A toy mill has a fixed ring round its turning stone. Please design the ring's lowest layer, which lies on the deck where two bolt heads are in the way. The datum is the mill's axis on the deck's top face.

The layers above are 60 mm outside and 40 inside, and this one should continue their outline. Two M3 bolts pass up through the whole ring at (22.7, −10.6) and (−22.7, −10.6) and clamp it. Two other bolts hold a motor under the deck. Their heads, 5.6 mm across and 2.4 high, stand at (17.6, 13.8) and (22.2, −3.2). The stone is 35 mm across and must turn freely. It may tilt by 2° when a child pushes it.

The ring carries the bolts' clamping force and an occasional knock. It is used indoors; 20,000 are needed a year.

The heads are 2.4 mm high, so a 3 mm layer can hide them and leave 0.6 mm under the next one. I cut it by laser from 3 mm plywood, 60 mm outside and 40 inside, which leaves 2.5 mm all round the stone.

Each head gets a round-ended notch, 6.2 mm wide, so it has 0.3 mm on each side. The notches open into the bore. A closed hole is impossible there, since each head reaches slightly inside the 40 mm circle. Outside the notches 4.5 mm of wood remains, so the ring looks whole from without.

The clamping bolts pass through 3.4 mm holes. The nearest notch comes within 2.6 mm of one of them, which is enough for wood that is only squeezed between its neighbours.

The model, in CadQuery:

```python
"""Foot ring."""

from math import atan2, cos, degrees, hypot, radians, sin
import cadquery as cq

T = 3  # bought at 2.9 to 3.1
RING_D = 60
RING_BORE = 40
RING_BOLT_CIRCLE, RING_BOLT_ANGLES = 50, (-25, 205)
M3_HOLE = 3.4
HEAD_NOTCH = 6.2  # room for a motor bolt's head
MOTOR_TURN = 15  # clears the ring bolt's head
MOUNT_X = 20.6
MOUNT_Y = 8.8


def polar(r, angle):
    return r * cos(radians(angle)), r * sin(radians(angle))


RING_BOLTS = [polar(RING_BOLT_CIRCLE / 2, angle) for angle in RING_BOLT_ANGLES]
MOUNTS = [(MOUNT_X, MOUNT_Y), (MOUNT_X, -MOUNT_Y)]
MOTOR_BOLTS = [polar(hypot(x, y), MOTOR_TURN + degrees(atan2(y, x))) for x, y in MOUNTS]


ring = (
    cq.Workplane("XY")
    .circle(RING_D / 2)
    .circle(RING_BORE / 2)
    .pushPoints(RING_BOLTS)
    .circle(M3_HOLE / 2)
    .extrude(T)
)
for x, y in MOTOR_BOLTS:
    notch = (
        cq.Workplane("XY")
        .center(0.75 * x, 0.75 * y)
        .slot2D(0.5 * hypot(x, y) + HEAD_NOTCH, HEAD_NOTCH, degrees(atan2(y, x)))
        .extrude(T)
    )
    ring = ring.cut(notch)

result = ring
```
